This part closes the mouth of a one-litre laboratory flask against dust and evaporation, and comes out by hand.

It seats in a ground glass socket: 38.0 mm diameter at the rim plane (z = 0), 35.0 mm at z = −30, with a 0.8 mm chamfer at the mouth. Below that the bore widens. The bead just below the rim is 47.5 mm across outside. Only the cones may touch, and sizes scatter by up to 0.1 mm in diameter. The socket's glass expands by 3.3 millionths per kelvin.

A gloved hand seats it with 8 N and must free it with at most 500 N·mm and 20 N. Assume a friction coefficient of 0.4. Off the flask, it is parked on the bench with its wet end up.

It meets acetone, acids (but no hydrofluoric or hot phosphoric acid) and bleach, and 180 °C dry heat. Stay below 100 g and within 50 mm above the rim. Yearly need: 6,000.

With 0.1 mm of scatter on a 1:10 taper, the seat can move by 1 mm. The ground cone therefore carries on to a shoulder 2.5 mm above the rim, so it still fills the mouth if it sinks, and the knob starts at 12.5 mm, clear of the rim.

Borosilicate glass 3.3 matches the socket's expansion and stands the heat and solvents. Solid, this outline would weigh about 130 g; blown hollow with a 2.5 mm wall, it weighs about 50 g.

It is blown in a turning mould through a stem at the foot. Melting off the stem leaves a pip, so the foot is sunk by 3 mm and the pip ends 0.5 mm inside the plug. After annealing, the cone is ground.

The knob is 44 mm across over a 25.5 mm waist. Freeing the cone takes about 138 N·mm, or 3 N on each side of the knob. Its top has a 31 mm flat to stand on.

CAD program (build123d, mm):

```python
"""Stopper."""

from build123d import *

JOINT_D = 38
JOINT_LENGTH = 30
TAPER = 1 / 10  # on the diameter; it locks itself, and is both seal and stop
EDGE_R = 0.8  # at the shoulder
PLUG_PROUD = 2.5
PLUG_END_R = 1.5
WAIST_D = 25.5
WAIST_Z = 7
WAIST_BLEND = 2.5
KNOB_D = 44
KNOB_Z = 12.5
KNOB_RISE = 0.5  # of its underside, from waist to edge
KNOB_TOP = 27
KNOB_R = 6.5
STOPPER_WALL = 2.5
DISH = 3  # the foot is sunk, so that the pip stays within the plug
DISH_D = 12
FOOT_RING_D = 28
PIP_D = 7  # where the blowing stem is melted off
PIP_H = 2.5


def joint_r(z):
    """Radius of the ground cone, z above the rim."""
    return (JOINT_D + TAPER * z) / 2


def stopper_outside(stock=0):
    floor = DISH - JOINT_LENGTH
    return [
        (0, floor - PIP_H, 0),
        (PIP_D / 4, floor - PIP_H, PLUG_END_R),
        (PIP_D / 2, floor, STOPPER_WALL),
        (DISH_D / 2, floor, STOPPER_WALL),
        (FOOT_RING_D / 2, -JOINT_LENGTH, STOPPER_WALL),
        (joint_r(-JOINT_LENGTH) + stock, -JOINT_LENGTH, PLUG_END_R),
        (joint_r(PLUG_PROUD) + stock, PLUG_PROUD, EDGE_R),
        (WAIST_D / 2, WAIST_Z, WAIST_BLEND),
        (WAIST_D / 2, KNOB_Z, WAIST_BLEND),
        (KNOB_D / 2, KNOB_Z + KNOB_RISE, KNOB_R),
        (KNOB_D / 2, KNOB_TOP, KNOB_R),
        (0, KNOB_TOP, 0),
    ]


def stopper_room():
    t = STOPPER_WALL
    return [
        (0, t + DISH - JOINT_LENGTH, 0),
        (DISH_D / 2, t + DISH - JOINT_LENGTH, 2 * t),
        (joint_r(t - JOINT_LENGTH) - t, t - JOINT_LENGTH, t),
        (joint_r(PLUG_PROUD - t / 2) - t, PLUG_PROUD - t / 2, t),
        (WAIST_D / 2 - t, WAIST_Z - t / 2, WAIST_BLEND + t),
        (WAIST_D / 2 - t, KNOB_Z + t, WAIST_BLEND + t),
        (KNOB_D / 2 - t, KNOB_Z + KNOB_RISE + t, KNOB_R - t),
        (KNOB_D / 2 - t, KNOB_TOP - t, KNOB_R - t),
        (0, KNOB_TOP - t, 0),
    ]


def section(corners):
    """A half section, standing in the XZ plane."""
    with BuildSketch(Plane.XZ) as half:
        Polygon(*[(r, z) for r, z, _ in corners], align=None)
        for r, z, radius in corners:
            if radius:
                fillet(half.vertices().sort_by_distance((r, z, 0))[0], radius)
    return half.sketch


with BuildPart() as stopper:
    revolve(section(stopper_outside()), Axis.Z)
    revolve(section(stopper_room()), Axis.Z, mode=Mode.SUBTRACT)

result = stopper.part
```
